- The moving screw of a levelling foot under a floor-standing battery; 80,000 a year.
- Datum: lower edge of the battery's base, z up, mm.
- It runs in a fixed boss with an M24 x 2 thread from z = 0 to 24.
- Above the boss is free room up to the base's steel top, whose underside at z = 58.48 serves as the upper stop. In that position nothing of the sleeve may show below the base.
- It must travel 34 down from there and still fill the boss.
- A foot stem with an M12 x 1.75 thread enters 14 from below, and a jam nut is tightened against the sleeve's lower end.
- The installer turns the whole foot with 3 N m. The setting must then hold under load by itself.
- Load: up to 1,600 N in compression.
- When extended, it is exposed to splashes and damp.

This is a threaded tube that disappears into the base or stands 34 mm out of it. Its length is the full room, 58.48 mm: it meets the base's top just as its lower end comes level with the edge. With 34 mm out, 24.48 mm remain inside, enough to fill the 24 mm boss.

I turn it from free-cutting steel, as nearly all the work is drilling and threading and nothing is welded to it. A 10 µm coat of black zinc flake protects the exposed thread without clogging it.

The M24 x 2 thread rises at only 1.6°, so friction holds the setting. A 16 mm bore from the top meets the M12 thread from below. The tap can run out into it, and the sleeve loses about 58 g. At the thread's root the tube still has 164 mm², and 1,600 N gives 10 MPa there. The 1.5 mm end chamfers are deeper than the 1.2 mm thread, so it starts easily.

The model, in FreeCAD:

```python
"""Foot sleeve. Threaded outside: it screws into the boss until it meets the tray."""

import FreeCAD as App
import Part
from FreeCAD import Vector

BASE_H = 60
THICK = 1.52
DRILL_POINT = 0.3  # of the diameter
SLEEVE_D = 24
SLEEVE_L = BASE_H - THICK
SLEEVE_BORE = 16
FOOT_THREAD = 12
STEM_L = 22
SLEEVE_CHAMFER = 1.5


def drilled(d, z0, z1):
    """A hole from z0 down to z1, with the drill's point beyond."""
    down = Vector(0, 0, -1)
    hole = Part.makeCylinder(d / 2, z0 - z1, Vector(0, 0, z0), down)
    point = Part.makeCone(d / 2, 0, DRILL_POINT * d, Vector(0, 0, z1), down)
    return hole.fuse(point)


part = Part.makeCylinder(SLEEVE_D / 2, SLEEVE_L)
rims = [e for e in part.Edges if isinstance(e.Curve, Part.Circle)]
part = part.makeChamfer(SLEEVE_CHAMFER, rims)
part = part.cut(drilled(SLEEVE_BORE, SLEEVE_L, STEM_L))
part = part.cut(Part.makeCylinder(FOOT_THREAD / 2, STEM_L))

result = part.removeSplitter()
Part.show(result)
```
